A docking tower guides its robot home with four infrared emitters on one circuit board. The inner two carry the left and right codes for the approach, the outer two the wide codes. Your part shapes their beams.

Measure from the board's front face and the middle of the emitter row. The emitters sit at ±1.4 and ±6.6 mm along the row. The board has 2.7 mm holes at ±25 mm on the same line and is 1.6 mm thick. An infrared-passing front wall stands 10.3 mm ahead of the board, and a housing begins 4.5 mm above the row.

Left and right codes may overlap only within 6° of the centre line. The outer beams must reach at least 50° to their sides. No light may leak from one emitter's zone into the next behind the front edge. There is no load beyond its own screws. 50,000 a year.

Angles decide this part. It's a block 9.8 mm deep with four tunnels, and the wall between the two inner ones is 1.5 mm thick at the front. With a wall of 0.9 mm, a ray from an inner emitter, 1.4 mm off centre, would pass the wall's edge at 0.45 mm and cross the middle at atan(0.95 / 9.8) = 5.5°. That is inside the 6° allowed only if the block sits dead centre and the emitter is a point on the board's face.

Neither is so. The board's 2.7 mm holes let the block slip 0.25 mm along the row on its 2.2 mm screws, which alone would give atan(1.2 / 9.8) = 7.0°. With a chip 0.3 mm wide that shines from 0.6 mm above the board, it would be atan(1.35 / 9.2) = 8.3°. The 1.5 mm wall brings that down to atan(1.05 / 9.2) = 6.5°, which still misses, and a thicker one would foul the emitters. So the board's designer is asked to shrink the hole at +25 mm to 2.3 mm, which leaves 0.05 mm of slip. The same chip then gives atan(0.85 / 9.2) = 5.3°, and 0.12 mm is left for the tolerances of screw, hole and emitters. Inner emitters up to 0.8 mm wide along the row clear the wall by 0.1 mm at the board.

The outer tunnels run from 5.4 to 20.8 mm. Their emitters sit close to the inner wall, which leaves atan(14.2 / 9.8) = 55° toward the side.

ABS coloured with carbon black stops the light, where a dyed black could let infrared through, and injection moulding gives the thin walls. The tunnels widen toward the front, and the outside narrows that way, so both draw without slides. The block is 8.2 mm high, which clears the housing above. At each end a rounded ear takes a 2.2 mm thread-forming screw from behind the board. Its pilot hole is blind and ends 1.5 mm short of the front.

The model, in CadQuery:

```python
"""Beam baffle. Opaque tunnels over the four emitters. With one board hole of 2.3 mm to locate it, the left and right codes overlap only within 6 degrees of the centre line.
The board's front face lies at x = 183. The emitter row runs along y at z = 67.5, with its middle at y = 0, and the beams leave toward -x."""

import cadquery as cq

DRAFT = 0.6
SMALL = (2.2, 1.75, 2.5, 5.0)
SIDES = (-1, 1)  # left, right

BEACON_Z = 67.5
BAFFLE_X = 173.2
BAFFLE_HALF = (22, 4.1)
BAFFLE_SCREWS = (-25, 25)
MIDDLE_WALL = 1.5  # between the inner tunnels, at the front: its edges limit the overlap of the codes
BEACON_BOARD_X = 183

wide, high = BAFFLE_HALF
bolts = [(y, 0) for y in BAFFLE_SCREWS]
depth = BEACON_BOARD_X - BAFFLE_X
board = cq.Workplane("YZ", origin=(BEACON_BOARD_X, 0, BEACON_Z))
front = cq.Workplane("YZ", origin=(BAFFLE_X, 0, BEACON_Z))

block = cq.Sketch().rect(2 * wide, 2 * high).vertices().fillet(1).reset()
ears = (
    cq.Workplane("YZ", origin=(BEACON_BOARD_X, 0, BEACON_Z))
    .slot2D(BAFFLE_SCREWS[1] - BAFFLE_SCREWS[0] + SMALL[3], SMALL[3])
    .extrude(-depth, taper=DRAFT)
)
part = (
    cq.Workplane("YZ", origin=(BEACON_BOARD_X, 0, BEACON_Z))
    .placeSketch(block)
    .extrude(-depth, taper=DRAFT)
    .union(ears)
)

for a, b in ((MIDDLE_WALL / 2, 4.4), (5.4, wide - 1.2)):
    part = (
        part.copyWorkplane(front)
        .pushPoints([(s * (a + b) / 2, 0) for s in SIDES])
        .rect(b - a, 2 * (high - 1.2))
        .cutBlind(depth, taper=DRAFT)
    )

# Drafted pilot holes, which narrow to the screw's pilot size 3.8 mm in.
part = (
    part.copyWorkplane(board)
    .pushPoints(bolts)
    .circle((SMALL[1] + 0.08) / 2)
    .cutBlind(-(depth - 1.5), taper=DRAFT)
)

result = part
```
